- Purpose: carry a laser scanner under a robot's deck, and let it be lifted out from above by hand.
- Datum: centre of the opening, top face of the deck; x forward.
- Deck: 6 mm aluminium. The opening is 88 mm in x and 74 mm in y.
- Around it lies a rebate of 96.8 × 104.8 mm, 3 mm deep, with corners of 11.4 mm radius. The 3 mm ledge that remains is tapped M3 at (0, ±44).
- Scanner: 70 × 70 × 26 mm body, about 190 g with its turning head. Its top has four M3 threads, 8 mm deep, at (±28, ±28).
- A drip tray rests flat on the deck across the opening, so nothing may stand proud.
- Disinfectant may drip here.
- Yearly need: 200.

With a tray lying on top, the hatch has to finish flush. That makes it 3 mm thick to match the rebate, and every screw countersunk. The load is only 2 N, so a flat plate of 5052 aluminium is ample, and it doesn't rust under drips. It is laser cut, with the countersinks made in a jig.

The outline is 96 × 104 mm with 11 mm corners, which leaves 0.4 mm all round: enough to slide out freely while the rebate still places the scanner.

Four countersunk holes match the scanner's threads. Two more at (0, ±44) hold the hatch to the deck. They sit there because the rebate's ledge is about 15 mm wide on those sides and only about 4 mm at front and rear. An M3 countersink is 1.7 mm deep, so 1.3 mm of plate remains beneath it. Undoing those two screws frees hatch and scanner together. But the hatch lies flush, and a 0.4 mm gap gives fingers no hold. So it has two M3 threads through the plate, at (20, 44) and (-20, -44), over the ledge; the laser cuts their 2.5 mm holes, which are then tapped. The two freed screws, given four turns in them, are the handles: M3 × 8, they go 2 mm into the plate and stand 6 mm out of it.

CAD program (CadQuery, mm):

```python
"""Lidar hatch. z = 0 is its underside, 3 mm below the deck's top face; x and y start from the centre of the opening."""

import cadquery as cq

SIDES = (1, -1)  # left, right


def corners(dx, dy, x=0, y=0):
    return [(x + i * dx, y + j * dy) for i in SIDES for j in SIDES]


def pair(x, dy, y=0):
    return [(x, y + j * dy) for j in SIDES]


CLEAR = {2.9: 3.2, 3: 3.4, 4: 4.5, 4.2: 4.5, 5: 5.5, 6: 6.6, 10: 10.5}
SINK = {3: 6.72, 4: 8.96, 6: 13.44}  # ISO 10642 heads
LIDAR_X = 170
LIDAR_HOLES = corners(28, 28, LIDAR_X)
HATCH = (96, 104, 11)
HATCH_T = 3
HATCH_HOLES = pair(LIDAR_X, 44)


def shifted(points, by):
    return [(x + by[0], y + by[1]) for x, y in points]


HATCH_SINKS = shifted(LIDAR_HOLES + HATCH_HOLES, (-LIDAR_X, 0))
LIFT_TAPS, LIFT_PILOT = [(20, 44), (-20, -44)], 2.5  # M3 threads, drawn as cut for the tap; the freed screws are handles in them

width, length, radius = HATCH
hatch = (
    cq.Workplane("XY")
    .box(width, length, HATCH_T, centered=(True, True, False))
    .edges("|Z")
    .fillet(radius)
    .faces(">Z")
    .workplane(origin=(0, 0, HATCH_T))
    .pushPoints(HATCH_SINKS)
    .cskHole(CLEAR[3], SINK[3], 90)
    .pushPoints(LIFT_TAPS)
    .hole(LIFT_PILOT)
)

result = hatch
```
